All positions are from the robot hull's outer wall face, outward positive.

- Job: passes a gear motor's torque to the plastic wheel that drives a robot's track.
- Motor shaft: 12 mm, ending at 29; key 4 × 4 × 20 from 7 to 27, standing 1.5 proud.
- Two bearings, 20 mm bore and 7 wide, at 5.7 to 12.7 and 33 to 40, with a spacer between their inner rings.
- A seal for a 22 mm shaft, just outside the outer bearing.
- Wheel: round seat 27.8 mm from 48.5 to 56.5, then a hexagon bore 22 across flats to 88.5.
- A loose cap with a 6.6 mm hole closes the wheel's outer recess; it must not squeeze the plastic.
- Torque 9 N m, 18 peak; 450 N of side load at 59.5.
- Wash water; up to 85 C in the sun; 600 a year.

Wash water reaches the outer end, so the shaft is stainless 303, turned from bar and passivated.

The motor end is a 12 mm socket, 26.5 deep. Its keyway has 0.3 mm over the key and stays inside the 20 mm journal, so the inner bearing keeps a whole seat. It runs out into a 16.4 mm groove that takes the slotting tool's chips. The wall there is 1.8 mm, the thinnest full ring: 18 N m gives 21 MPa of shear.

A 22 mm shoulder stops the outer bearing and is also the seal's track. A circlip behind the inner bearing closes the stack.

In the wheel, a 27.85 mm collar centres and a milled hexagon, 22.05 across flats, drives. At 85 C the wheel's acetal outgrows the steel by 0.17 mm across the collar, which is then 0.12 mm loose: the wheel can sit 0.06 mm off centre, but the hexagon still drives it. Over 32 mm of length, with the corners turned down to 25 mm, the plastic sees about 8 MPa at peak. The hexagon ends 0.1 mm beyond the plastic, so when cool the M6 screw clamps the cap against the shaft's end and not the plastic. At 85 C this is missed: the 32 mm of plastic between collar and cap outgrow the steel by 0.19 mm, and the cap squeezes them. The hexagon must be made 0.2 mm longer, to end 0.3 mm beyond the plastic.

The model, in CadQuery:

```python
"""Drive shaft. z runs outward from its motor end, which lies 3 mm outside the hull's outer wall face."""

import math
import cadquery as cq

HULL_HALF = 213
TRACK_IN = 240
WHEEL_X = TRACK_IN - 0.5
WHEEL_L = 70
HUB_START = 22
HUB_HEX = 22
HUB_GRIP = 0.05
HOUSING_SEATS = (12.8, 33)
SHAFT_START, SEAL_D, SHAFT_SOCKET, CAP_THREAD = 3, 22, 26.5, 15
MOTOR_SHAFT = 12
KEY = 4
KEYWAY_TOP, KEYWAY_L, KEYWAY_RELIEF = MOTOR_SHAFT / 2 + 1.8, 23.5, 16.4  # DIN 6885 hub keyway, 0.3 over the key, and the groove that it runs out in
BEARINGS = {"6001": (12, 28, 8, 17.1), "6804": (20, 32, 7, 23.8), "6900": (10, 22, 6, 13.8), "6901": (12, 24, 6, 15.8)}  # stainless, 2RS: bore, outside, width, inner ring
BEARING_GRIP = 0.01
WHEEL_GRIP = 0.2  # acetal seats are bored this much under the bearings that they are sized for, to grip them at 85 C; this shaft's collar has only HUB_GRIP, and runs slightly loose when hot
WHEEL_SEAT = (BEARINGS["6001"][1] - WHEEL_GRIP, BEARINGS["6001"][2])
CIRCLIPS = {20: (1.2, 19, 2.6, 4), 45: (1.75, 42.5, 4.7, 6.7)}  # DIN 471: thickness, groove, width, lug
PITCH = {3: 0.5, 4: 0.7, 5: 0.8, 6: 1, 8: 1.25, 10: 1.5}


def turned(*corners):
    """Half the section of a round piece, from its corners: (diameter, z) or (diameter, z, chamfer)."""
    spots, points = [cq.Vector(c[0] / 2, c[1]) for c in corners], []
    for k, (corner, spot) in enumerate(zip(corners, spots)):
        beside = (spots[k - 1], spots[(k + 1) % len(spots)])
        points += [spot + (other - spot).normalized() * corner[2] for other in beside] if len(corner) > 2 else [spot]
    return cq.Workplane("XZ").polyline([(p.x, p.y) for p in points]).close()


def groove(d, z, fit=0):
    """The corners of a DIN 471 groove, starting at z, in a shaft that is larger than d by fit."""
    thick, floor = CIRCLIPS[d][:2]
    return (d + fit, z), (floor, z), (floor, z + thick + 0.1), (d + fit, z + thick + 0.1)


def drill_point(d):
    return d / 2 / math.tan(math.radians(59))


def tapped(d, depth):
    """The room of a blind thread below z = 0, with its tap drill and point."""
    pitch = PITCH[d]
    core, drilled = round(d - pitch, 1), depth + 3 * pitch
    section = turned((0, 0), (d, 0), (d, -depth), (core, -depth), (core, -drilled), (0, -drilled - drill_point(core)))
    return section.revolve(360, (0, 0, 0), (0, 1, 0))


SPACER_L = HOUSING_SEATS[1] - HOUSING_SEATS[0] + 0.1
INNER_BEARING = HOUSING_SEATS[1] - SPACER_L - BEARINGS["6804"][2]
HUB_SEAT = WHEEL_SEAT[1]
SHAFT_X = HULL_HALF + SHAFT_START
SHAFT_SHOULDER = HOUSING_SEATS[1] + BEARINGS["6804"][2] - SHAFT_START
SHAFT_CLIP = INNER_BEARING - SHAFT_START - CIRCLIPS[20][0] - 0.1
SHAFT_HEX, SHAFT_L = WHEEL_X + HUB_START + HUB_SEAT - SHAFT_X, WHEEL_X + WHEEL_L - HUB_SEAT + 0.1 - SHAFT_X
SHAFT_FLATS, SOCKET_LEAD = HUB_HEX + HUB_GRIP, 0.5


def make_drive_shaft():
    """The wheel is pushed onto a collar that fills its inner seat, and a parallel hexagon that drives it."""
    thread, journal, collar, corners = tapped(6, CAP_THREAD), BEARINGS["6804"][0] + BEARING_GRIP, WHEEL_SEAT[0] + HUB_GRIP, HUB_HEX + 3
    shaft = turned(
        (0, SHAFT_SOCKET + drill_point(MOTOR_SHAFT)), (MOTOR_SHAFT, SHAFT_SOCKET), (KEYWAY_RELIEF, SHAFT_SOCKET), (KEYWAY_RELIEF, KEYWAY_L), (MOTOR_SHAFT, KEYWAY_L),
        (MOTOR_SHAFT, 0, SOCKET_LEAD), (journal, 0, 0.4), *groove(20, SHAFT_CLIP, BEARING_GRIP), (journal, SHAFT_SHOULDER),
        (SEAL_D, SHAFT_SHOULDER, 0.4), (SEAL_D, SHAFT_HEX - HUB_SEAT + 0.5), (collar, SHAFT_HEX - HUB_SEAT + 0.5), (collar, SHAFT_HEX, 0.5), (corners, SHAFT_HEX), (corners, SHAFT_L, 2), (0, SHAFT_L),
    ).revolve(360, (0, 0, 0), (0, 1, 0))
    around_hex = (
        cq.Workplane("XY", origin=(0, 0, SHAFT_HEX))
        .circle(collar)
        .polygon(6, SHAFT_FLATS / math.cos(math.radians(30)))
        .extrude(SHAFT_L)
    )
    # the keyway's roof holds the motor's key down, and leaves the bearing's seat whole
    keyway = cq.Workplane("XY").box(KEYWAY_TOP, KEY, KEYWAY_L, centered=(False, True, False))
    return shaft.cut(around_hex).cut(keyway).cut(thread.translate((0, 0, SHAFT_L)))


result = make_drive_shaft()
```
